- Loose floor of a balance's weighing chamber. The user lifts it out with one finger, wipes it and drops it back.
- It must lead static charge to a contact spring that pushes up with 0.6 N at (0, 35).
- Datum: x = 0 centreline, y rearward.
- Lies in a flat plastic tray, 175.8 mm wide. The front wall is an arc of R471 with its apex at y = -99.4, the rear wall one of R541 with its apex at y = 95.9.
- A raised platform fills the rear right corner, from x = 62.5 and y = 56.5 outward, with a 13.5 mm corner radius.
- A collar of 17 mm stands up at (0, -14); a loose ring lies on the plate round it.
- The tray has a dip, 26 mm wide and 2.5 mm deep, at (0, -85).
- Powders, solutions, daily wiping. 3,000 a year.

Charge must flow off and the plate must stay down on the spring by its own weight. Stainless 304 does both and stands the wiping. At 0.8 mm the sheet weighs about 200 g, or 2 N, three times the spring's push.

The outline follows the tray with about 0.3 mm of room at the walls and 0.4 mm at the platform, so it drops in without a search. The 17.5 mm hole clears the collar by 0.25 mm and places the plate.

A round notch of 20 mm, centred at y = -97, breaks the front edge. It ends at y = -87, over the tray's dip, which runs on to y = -72. At 2.5 mm deep the dip lets a fingernail under the edge, not a whole fingertip: the nail tips the plate up, and the finger then follows under the sheet.

It is laser cut from flat sheet with no bends, then deburred. The outer corners are rounded by 2 mm, since bare hands hold them.

The model, in FreeCAD:

```python
"""Floor plate."""

import FreeCAD as App
import Part
from FreeCAD import Vector
from math import sqrt

SHIELD_X, FRONT_Y, FRONT_R, REAR_Y, REAR_R = 97, -108.5, 480, 105, 550
GLASS, GLASS_IN, PLAY, INNER_LIP = 3, 3.5, 0.3, 2.2
GROOVE_IN = GLASS_IN + GLASS + PLAY
TRAY_IN = GROOVE_IN + INNER_LIP
SHEET = 0.8
NOTCH_D = 20
NOTCH_Y = -97
LEVEL_AT = (76, 70)
LEVEL_RING_D = 27
PAN_Y = -14
COLLAR_D = 17
RING_HOLE_D = COLLAR_D + 0.5


def sag(radius, x):
    return radius - sqrt(radius**2 - x**2)


def shield_plate(inset):
    x = SHIELD_X - inset
    front, rear = FRONT_Y + inset + sag(FRONT_R - inset, x), REAR_Y - inset - sag(REAR_R - inset, x)
    front_left, front_right = Vector(-x, front, 0), Vector(x, front, 0)
    rear_left, rear_right = Vector(-x, rear, 0), Vector(x, rear, 0)
    outline = Part.Wire([
        Part.Arc(front_left, Vector(0, FRONT_Y + inset, 0), front_right).toShape(),
        Part.LineSegment(front_right, rear_right).toShape(),
        Part.Arc(rear_right, Vector(0, REAR_Y - inset, 0), rear_left).toShape(),
        Part.LineSegment(rear_left, front_left).toShape(),
    ])
    return Part.Face(outline).extrude(Vector(0, 0, SHEET))


def upright_edges(shape):
    return [edge for edge in shape.Edges if edge.BoundBox.ZLength > SHEET / 2]


def level_platform(grow=0):
    """The platform round the level, which runs on into the corner."""
    r = LEVEL_RING_D / 2 + grow
    block = Part.makeBox(60, 60, SHEET, Vector(LEVEL_AT[0] - r, LEVEL_AT[1] - r, 0))
    return block.makeFillet(r, upright_edges(block))


def is_corner(edge):
    at = edge.CenterOfMass
    return abs(at.x) > SHIELD_X - TRAY_IN - 1 or not NOTCH_Y - 1 < at.y < LEVEL_AT[1] + 5


# The notch's seam faces forward, clear of the plate
notch = (
    Part.makeCylinder(NOTCH_D / 2, SHEET)
    .rotated(Vector(0, 0, 0), Vector(0, 0, 1), -90)
    .translated(Vector(0, NOTCH_Y, 0))
)

plate = shield_plate(TRAY_IN + 0.4).cut(level_platform(0.4)).cut(notch)
plate = plate.makeFillet(2, [edge for edge in upright_edges(plate) if is_corner(edge)])

ring_hole = Part.makeCylinder(RING_HOLE_D / 2, SHEET, Vector(0, PAN_Y, 0))

result = plate.cut(ring_hole)
Part.show(result)
```
